A rack unit of up to 30 kg slides in on two steel runners, and I need the rail that rides on them. Two a unit makes 600 a year, and the same piece should fit left and right.

Measure out from the case's side wall, y from the case's rear and z from its underside. The wall has M4 nuts at z 78, y 22, 142, 262 and 382. The runner's top is at z 67, its inner edge 3 mm out from the wall, and it ends at y 404. The rack opening is 10 mm out from the wall, and nothing may touch it. Each rail carries 150 N, and while the unit goes in, that may rest on only 50 mm of its length.

A plain angle does this: an upright against the wall and a leg over the runner. I fold it from 2 mm steel and zinc-plate it, since it slides on steel.

The leg reaches 9 mm out. It overlaps the runner by 6 mm and clears the opening by 1 mm. If 150 N acts at its edge on 50 mm of length, the upright sees 150 × 8 = 1,200 Nmm. Divided by 50 × 2²/6 = 33 mm³, that is 36 MPa, about a quarter of what this steel bears before it yields.

The upright is 20 mm high, with four 4.5 mm holes 11 mm above the sliding face. A pan head there stands 5.1 mm out from the wall, inside the leg's reach. The rail is 400 mm long, from y 2 to 402. Its holes are symmetrical about the middle, so one piece fits both sides when turned end for end.

The model, in CadQuery:

```python
"""Slide rail. x = 0 is the case's side wall, y = 0 the middle of the rail (202 mm from the case's rear),
z = 0 the sliding face (67 mm above the case's underside)."""

import cadquery as cq

RAIL_T = 2
CLEAR = {3: 3.4, 4: 4.5, 5: 5.5}
RAIL_H = 20
RAIL_W = 9
RAIL_L, RAIL_HOLE_Z, RAIL_PITCH = 400, 11, 120
RAIL_HOLES = [((k - 1.5) * RAIL_PITCH, RAIL_HOLE_Z) for k in range(4)]

rail = (
    cq.Workplane("XZ")
    .moveTo(0, RAIL_H)
    .lineTo(0, 2 * RAIL_T)
    .tangentArcPoint((2 * RAIL_T, 0), relative=False)
    .lineTo(RAIL_W, 0)
    .lineTo(RAIL_W, RAIL_T)
    .lineTo(2 * RAIL_T, RAIL_T)
    .tangentArcPoint((RAIL_T, 2 * RAIL_T), relative=False)
    .lineTo(RAIL_T, RAIL_H)
    .close()
    .extrude(RAIL_L / 2, both=True)
    .copyWorkplane(cq.Workplane("YZ", origin=(RAIL_T, 0, 0)))
    .pushPoints(RAIL_HOLES)
    .hole(CLEAR[4], RAIL_T)
)

result = rail
```
